Needed 200,000 times a year, this is the soft outside of a plier handle, the surface that the palm presses with up to 450 N, often with oily hands. It covers a hard core placed from the pivot with x towards the jaws: the core's front is a slanted arc through (-17, -8), its sleeve is 10.9 × 9 mm at x = -76, and a rib on both faces, up to 9.2 mm from the middle plane, has windows of 10 × 2.2 mm under it at x = -62, -77 and -92. On the +z face an oval pad of the core, about 16 × 6.6 mm, also comes through the skin, centred at (-24, -10.4) with its long axis turned by -24° from x. Ahead of the core lies the steel neck, 9 mm thick; the other handle mirrors this one about y = 0 when shut, and a finger must fit between them to push them open. The skin must keep the hand from sliding towards the jaws, stay on the core under a 150 N pull, and end within 140 mm of the pivot.

For a soft surface on a hard core I take a thermoplastic elastomer of about 70 Shore A and inject it round the core as a second shot. The melt runs through the six windows under the rib, so the skin is locked as well as bonded.

Its faces lie 0.3 mm below the rib's crest, which lets the mould shut on the rib. That makes the skin 17.8 mm thick at most.

Measured square to the sloping handle, the outer side rises about 3 mm from a waist at x = -50 to a thumb stop at x = -35, which resists the slide forward. At the palm, x = -80, the grip is 16.7 mm wide with its inner side at y = -19, so 38 mm stays free for a finger between the shut handles. The closed end flares, at x = -128.

At the mouth the skin reaches 2.5 mm past the core and grips the neck directly, 0.25 mm tight on each cheek.

The part in CadQuery (millimetres):

```python
"""Grip skin."""

import math
import cadquery as cq

HEAD_T = 9
TANG = [(-10, 1.8, -10, -13.1, 5.8), (-30, -5.7, -30, -17.5, 4.2), (-50, -13.6, -50, -21.9, 3.3),
        (-70, -20.1, -70, -26.3, 2.9), (-86, -24.2, -86, -29.6, 2.5), (-102, -28.1, -102, -31.1, 2)]
TANG_POINT = (-104.5, -28.9, -104.5, -30.7, 1.3)  # leads the grip on
TANG_FULL, TANG_DRAFT, TANG_ANGLE = 1.3, 6, 13
ALONG = cq.Vector(math.cos(math.radians(TANG_ANGLE)), math.sin(math.radians(TANG_ANGLE)), 0)
GRIP_FIT = 0.25  # interference a side
GRIP = [(-19.5, -1.1, -8, -13.8, 6.7), (-23, -1.1, -10.5, -15.3, 7.5), (-26, -1.8, -13.5, -16.7, 7.7),
        (-30, -3.1, -17.5, -18.3, 7.8), (-33, -4, -21, -19.7, 8.1), (-36, -5, -24.5, -21.4, 8.6),
        (-39, -6, -29, -24, 8.8), (-42, -7, -35, -27.4, 8.9), (-46, -8.4, -42, -27.2, 8.9),
        (-52, -10.6, -50, -27.8, 8.8), (-60, -13.7, -60, -30.8, 8.7), (-70, -17, -70, -34.4, 8.7),
        (-80, -19, -80, -35.7, 8.7), (-90, -19.3, -90, -35, 8.6), (-100, -18.3, -99, -33.9, 8.3),
        (-109, -16.1, -107, -33.2, 8.1), (-116, -14.2, -114, -33.1, 8), (-122, -13.3, -120, -33.5, 7.9),
        (-125.4, -13.8, -123.1, -33, 7.4), (-127.3, -15.3, -125.2, -31.4, 6.1), (-128, -18.3, -126.5, -28.3, 3.7),
        (-127.7, -20.8, -127, -25.8, 1.5)]
GRIP_FULL, GRIP_DRAFT = 0.8, 2
MOUTH = [(-27, 0.5), (-14.5, -7.3), (-9, -19)]  # an arc
BOSS_AT, BOSS_R = (-32, -7), 4  # low boss on the inner side
SLEEVE = [(-21.5, -1.6, -10, -14.3, 6.2), (-41, -8.5, -37, -21.2, 5.6), (-59, -14.9, -58, -26.6, 4.9),
          (-76, -20.1, -76, -31, 4.5), (-92, -23.4, -92, -32.4, 4), (-104, -22, -103, -32.3, 3.2),
          (-115, -18, -112, -31.3, 2.9), (-125, -17, -121.9, -30.4, 2.9)]
SLEEVE_FULL, SLEEVE_BACK = 1, 2.5  # it begins so far behind the mouth
WINDOW = (10, 2.2)  # slots through which the skin flows under the rib and is locked
WINDOWS_X, WINDOW_Y, WINDOW_Z = (-62, -77, -92), -17, 6.3
RIB_INNER = [(-17, -23), (-24, -18.6), (-32, -16.5), (-42, -16.2), (-55, -18.3), (-70, -23), (-84, -24.8),
             (-97, -22.8), (-104, -18.8), (-107, -13)]
RIB_OUTER = [(-26, -26), (-32, -23), (-42, -21.8), (-55, -23.2), (-70, -27), (-84, -28.5), (-98, -26.6),
             (-109, -21.8), (-115, -16.5), (-117, -11)]
RIB_PROUD, RIB_STEP, RIB_DRAFT = 0.3, 0.5, 1
PAD_AT, PAD_RADII, PAD_ANGLE = (-24, -10.4), (8, 3.3), -24
HEIGHT = max(row[4] for row in GRIP) + RIB_PROUD


def tan(degrees):
    return math.tan(math.radians(degrees))


def section(row, full, draft, grow):
    """An upright outline through a row. full: 0.5 is oval, 1.3 nearly square. Both halves lean in from z = 0."""
    inner, outer = cq.Vector(*row[:2]), cq.Vector(*row[2:4])
    middle, across = (inner + outer) * 0.5, (inner - outer).normalized()
    w, h = (inner - outer).Length / 2 + grow, (row[4] + grow) * 16 / 15  # the crown lies below its poles
    poles = [(w, 0), (w - h * tan(draft), h), (full * w, h)]
    poles += [(-s, z) for s, z in reversed(poles)]
    return cq.Wire.assembleEdges([
        cq.Edge.makeBezier([middle + across * s + cq.Vector(0, 0, side * z) for s, z in poles])
        for side in (1, -1)])


def body(rows, full, draft=0, grow=0, ruled=False):
    return cq.Workplane(obj=cq.Solid.makeLoft([section(row, full, draft, grow) for row in rows], ruled))


def tang(grow=0):
    return body(TANG, TANG_FULL, TANG_DRAFT, grow).union(
        body([TANG[-1], TANG_POINT], TANG_FULL, TANG_DRAFT, grow))


def grip_bore():
    """Smooth, and tight on the tang and on the cheeks of the neck."""
    return tang(-GRIP_FIT).intersect(cq.Workplane("XY").box(400, 400, HEAD_T - 2 * GRIP_FIT))


def beside(points, left, z):
    """Points to the left of a curve, at a height."""
    curve = cq.Edge.makeSpline([cq.Vector(x, y, z) for x, y in points])
    up = cq.Vector(0, 0, 1)
    return [curve.positionAt(i / 16) + up.cross(curve.tangentAt(i / 16)) * left for i in range(17)]


def ribs():
    """The drafted walls of the rib, on both faces, and of the pad, on one."""
    top = HEIGHT + 1
    draw, outlines = top * tan(RIB_DRAFT), []
    for z, inset in ((-top, draw), (0, 0), (top, draw)):
        inner = beside(RIB_INNER, inset, z)
        outer = beside(RIB_OUTER, -inset, z)
        outlines.append(cq.Wire.assembleEdges([
            cq.Edge.makeSpline(inner),
            cq.Edge.makeLine(inner[-1], outer[-1]),
            cq.Edge.makeSpline(outer),
            cq.Edge.makeLine(outer[0], inner[0]),
        ]))
    pad = (
        cq.Workplane("XY", origin=(*PAD_AT, 1))
        .ellipse(*PAD_RADII, rotation_angle=PAD_ANGLE)
        .workplane(offset=top - 1)
        .ellipse(*(r - draw for r in PAD_RADII), rotation_angle=PAD_ANGLE)
        .loft()
    )
    return cq.Workplane(obj=cq.Solid.makeLoft(outlines, True)).union(pad)


def windows(length=18):
    """Across the rib, square to the way that the grip goes on."""
    plane = cq.Plane(origin=(0, 0, 0), xDir=ALONG, normal=ALONG.cross(cq.Vector(0, 0, 1)))
    slot = cq.Workplane(plane).slot2D(*WINDOW).extrude(length)
    return cq.Workplane("XY").newObject([
        slot.translate((x, WINDOW_Y, z)).val() for x in WINDOWS_X for z in (-WINDOW_Z, WINDOW_Z)])


def mouth(back=0):
    """The room ahead of the grip's mouth."""
    start, middle, end = MOUTH
    return (
        cq.Workplane("XY", origin=(0, 0, -2 * HEIGHT))
        .moveTo(*start)
        .threePointArc(middle, end)
        .polarLine(80, TANG_ANGLE)
        .line(start[0] - end[0], start[1] - end[1])
        .close()
        .extrude(4 * HEIGHT)
        .translate(ALONG * -back)
    )


def solid_core():
    """Sleeve, rib and pad. The rib stands a little proud, most where it climbs the thumb stop."""
    crest = [(xi, yi, xo, yo - RIB_STEP * (RIB_OUTER[1][0] < xo < RIB_INNER[0][0]), h) for xi, yi, xo, yo, h in GRIP]
    return (
        ribs()
        .intersect(body(crest, GRIP_FULL, GRIP_DRAFT, RIB_PROUD))
        .union(body(SLEEVE, SLEEVE_FULL, GRIP_DRAFT, ruled=True))
        .cut(mouth(SLEEVE_BACK))
    )


def solid_grip():
    boss = cq.Workplane(cq.Plane(origin=(*BOSS_AT, 0), xDir=(0, -1, 0), normal=(0, 0, 1))).sphere(BOSS_R)
    return body(GRIP, GRIP_FULL, GRIP_DRAFT).union(boss).cut(mouth())


result = solid_grip().cut(solid_core().cut(windows())).cut(grip_bore())
```
